Three motor wires, each 3.5 mm thick and lying side by side, cross the top of a drone's folding joint and need a cover that keeps fingers and straps off them. With the pivot axis as datum and x outward along the arm, the joint block is 26 mm wide, begins at x = -36, and has M3 threads 6 mm deep at (-31, ±9.2) and an 8 mm screw recess around the pivot. Ahead of those threads the wires must be free to bend sideways, as the arm swings up to 110°. It carries no flight load, works outdoors in dry weather, and is needed 2,400 times a year.

At 2,400 a year a small moulded cover is the natural choice, and glass-filled nylon keeps a thin roof stiff.

The cap is 32 x 26 mm and ends at the edge of the pivot screw's recess. Its channel is 4 mm high for the 3.5 mm wires, under a 1.6 mm roof. Two bosses round the screws leave about 11.4 mm between them, and the wires take 10.5, so the bosses also guide them.

Only the rear 12 mm stands on the block. From there the side walls are cut away and the roof reaches forward alone, so the wires can swing out to either side.

Outer and inner walls lean 3° to leave the mould, and the screw holes taper slightly. At 5.6 mm total height, an M3 x 10 screw gets 4.4 mm of thread.

The part in FreeCAD (millimetres):

```python
"""Joint cap. Covers the wires on the block. Ahead of its feet the sides are open, so that the wires bend freely over the pivot."""

from math import radians, tan

import FreeCAD as App
import Part
from FreeCAD import Vector

M3_CLEAR = 3.2
JOINT_W = 26
HEEL_X = -36
CAP_L, CAP_FOOT_L, CAP_WALL, CAP_EDGE = 32, 12, 1.6, 0.6
CAP_DRAFT = 3                                       # the mould's halves shut on each other in its open ends and sides
CAP_SCREWS = [(-31, 9.2), (-31, -9.2)]
CAP_BOSS_D = 6.8
CHANNEL_H = 4
CAP_H = CHANNEL_H + CAP_WALL


def outline(z):
    """The cap's drafted outline at height z."""
    r = 2
    x0, x1, y = HEEL_X + r, HEEL_X + CAP_L - r, JOINT_W / 2 - r
    arcs = [Part.makeCircle(r - z * tan(radians(CAP_DRAFT)), Vector(cx, cy, z), Vector(0, 0, 1), a, a + 90)
            for cx, cy, a in [(x1, y, 0), (x0, y, 90), (x0, -y, 180), (x1, -y, 270)]]
    edges = []
    for arc, following in zip(arcs, arcs[1:] + arcs[:1]):
        edges += [arc, Part.makeLine(arc.Vertexes[-1].Point, following.Vertexes[0].Point)]
    return Part.Wire(edges)


def prism(points, direction):
    """A closed polygon, extruded."""
    return Part.Face(Part.makePolygon(points + points[:1])).extrude(direction)


part = Part.makeLoft([outline(0), outline(CAP_H)], True, True)
part = part.makeChamfer(CAP_EDGE, [e for e in part.Edges if e.CenterOfMass.z > CAP_H - 0.01])

inner = JOINT_W - 2 * CAP_WALL
top = inner / 2 - CHANNEL_H * tan(radians(CAP_DRAFT))
channel = prism([Vector(HEEL_X, inner / 2, 0), Vector(HEEL_X, top, CHANNEL_H),
                 Vector(HEEL_X, -top, CHANNEL_H), Vector(HEEL_X, -inner / 2, 0)], Vector(CAP_L, 0, 0))
channel = channel.makeFillet(CAP_WALL / 2, [e for e in channel.Edges
                                            if e.BoundBox.XLength > CAP_L / 2 and e.CenterOfMass.z > CHANNEL_H / 2])
part = part.cut(channel)

open_sides = prism([Vector(HEEL_X + CAP_FOOT_L, -JOINT_W, 0), Vector(0, -JOINT_W, 0), Vector(0, -JOINT_W, CHANNEL_H),
                    Vector(HEEL_X + CAP_FOOT_L + CHANNEL_H, -JOINT_W, CHANNEL_H)], Vector(0, 2 * JOINT_W, 0))
part = part.cut(open_sides).removeSplitter()

for x, y in CAP_SCREWS:
    part = part.fuse(Part.makeCone(CAP_BOSS_D / 2, CAP_BOSS_D / 2 + 0.1, CHANNEL_H, Vector(x, y, 0)))
    part = part.cut(Part.makeCone(M3_CLEAR / 2 + 0.1, M3_CLEAR / 2, CAP_H, Vector(x, y, 0)))

result = part.removeSplitter()
Part.show(result)
```
